A loudspeaker has to be held behind the slotted grille of a thin ABS body panel, with no fastener visible from outside. Two per robot, 200 a year.

All sizes are from the grille's centre, on the panel's flat back.

- Slots lie within a 102 mm circle.
- A wire mesh disc, 103 × 0.5 mm, covers them and must stay centred.
- Loudspeaker: 0.33 kg, square flange 102 × 102 × 1 mm, four holes on an 84 mm square, cone 90 mm across. It must be replaceable.
- A steel frame plate lies 8 mm behind the panel. Its inner edge is an arc of 440 mm radius about a point 108 mm ahead of the grille's centre (toward the robot's front) and 358 mm below it; the steel lies outside this arc, and comes as near as 66 mm to the grille's centre.
- Shocks of about 5 g from kerbs and joints in the paving; some rain comes through the slots.

The loudspeaker needs screws, and the thin panel can't take them unseen. So a ring of ABS is cemented to the panel's back, and the screws go into the ring.

It is cut on a router from 8 mm sheet: 114 mm square, corners rounded to 30 mm. A laser would melt ABS this thick, and drive poisonous hydrogen cyanide out of it. That leaves about 3,700 mm² to bond, and 0.33 kg at 5 g pulls with only 16 N.

The steel frame sets this outline. A ring 126 mm square with corners of 24 mm would reach 7 mm over the frame at its upper rear corner, with no gap left: the cement, or a sheet slightly over 8 mm, would hold the panel off the frame, and the corner could buzz on the steel. At 114 mm it stops 2 mm short of the frame's edge.

The 104 mm hole centres the mesh with half a millimetre all round. Four 2.7 mm holes on the 84 mm square are pilots for 3.5 mm tapping screws; there are 6 mm of plastic between them and the large hole. An 8 mm long screw, less the 1 mm flange, stops short of the panel.

The loudspeaker's flange falls 1 mm short of the hole's edge at the middle of each side, so the ring holds it but doesn't seal it.

The part in OpenSCAD (millimetres):

```openscad
// Speaker ring.

$fn = 192;

SIDES = [-1, 1];  // left, right
GRILLE_D = 102;
SPEAKER_HOLES = 84;
SPEAKER_HOLE_D = 2.7;
SPEAKER_RING_T = 8;
SPEAKER_RING_W = GRILLE_D + 12;
CORNER_R = 30;
eps = 0.01;

module rounded_square(width, r) {
    offset(r = r)
        square(width - 2 * r, center = true);
}

module speaker_ring_holes() {
    for (a = SIDES, b = SIDES)
        translate([a * SPEAKER_HOLES / 2, b * SPEAKER_HOLES / 2, -eps])
            cylinder(d = SPEAKER_HOLE_D, h = SPEAKER_RING_T + 2 * eps);
}

difference() {
    linear_extrude(SPEAKER_RING_T)
        difference() {
            rounded_square(SPEAKER_RING_W, CORNER_R);  // its upper rear corner stops 2 short of the steel frame
            circle(GRILLE_D / 2 + 1);
        }
    speaker_ring_holes();
}
```
